Two linear actuators push on a robot's upper arm, a 30 mm square tube, through pins held by a plate on each flank; this is the plate for the far side. Positions are along the tube from the shoulder, then behind its centre line. The 8 mm pins sit at 254, 31 and at 278, 70. Each can bring 600 N to this plate, in any direction in its plane. The plate mounts on the ends of two 10 mm dowels through the tube at 250, 0 and 283, 0, which have M5 threads and stand 15.2 mm from the tube's middle. The lower actuator's body is 32 mm wide, more than the space between the plates, and comes within 24 mm of its pin from below and behind. Outdoor use, 20 a year.

The lower actuator's body decides the outline. A plain rectangle round both pins would be struck by it when the rod is in. So the plate is an L: beside the lower pin it ends at 44 mm, within 18.4 mm of the pin, and only a 26 mm wide finger goes on to 80 mm for the upper one.

It is 5 mm 6061-T6, cut by laser. The finger's root is the weak section: 600 N × 26 mm / 563 mm³ = 28 MPa, so the thickness is set by the holes. They are reamed to 8 mm for the pins, and the plate is deep enough for countersunk M5 heads with 2 mm left under them.

The countersinks lie on the outer face, 33 mm apart on the tube's centre line. All corners are rounded to 2.5 mm, the inner one too, where a sharp notch would start a crack.

CAD program (CadQuery, mm):

```python
"""Far lug."""

import cadquery as cq

LEAD_IN = 0.5
CLEAR = {2.5: 2.9, 3: 3.4, 4: 4.5, 5: 5.5, 6: 6.6}
SINK = 2.24  # ISO 10642 head, in diameters
EYE_PIN_D = 8
LUG_T, LUG_FRONT, LUG_LOW, LUG_STEP, LUG_HIGH, LUG_SHORT, LUG_LONG = 5, -13, 241, 266, 292, 44, 80
LUG_PINS = {"shoulder": (254, 31), "elbow": (278, 70)}  # along the arm, behind it
DOWELS = (250, 283)


def make_near_lug():
    return (
        cq.Workplane("XY")
        .polyline([(LUG_LOW, LUG_FRONT), (LUG_HIGH, LUG_FRONT), (LUG_HIGH, LUG_LONG), (LUG_STEP, LUG_LONG),
                   (LUG_STEP, LUG_SHORT), (LUG_LOW, LUG_SHORT)])
        .close()
        .extrude(LUG_T)
        .edges("|Z")
        .fillet(LUG_T / 2)
        .faces(">Z")
        .workplane(origin=(0, 0, LUG_T))
        .pushPoints(list(LUG_PINS.values()))
        .cskHole(EYE_PIN_D, EYE_PIN_D + 2 * LEAD_IN, 90)
        .faces(">Z")
        .workplane(origin=(0, 0, LUG_T))
        .pushPoints([(x, 0) for x in DOWELS])
        .cskHole(CLEAR[5], SINK * 5, 90)
    )


result = make_near_lug().mirror("XY")
```
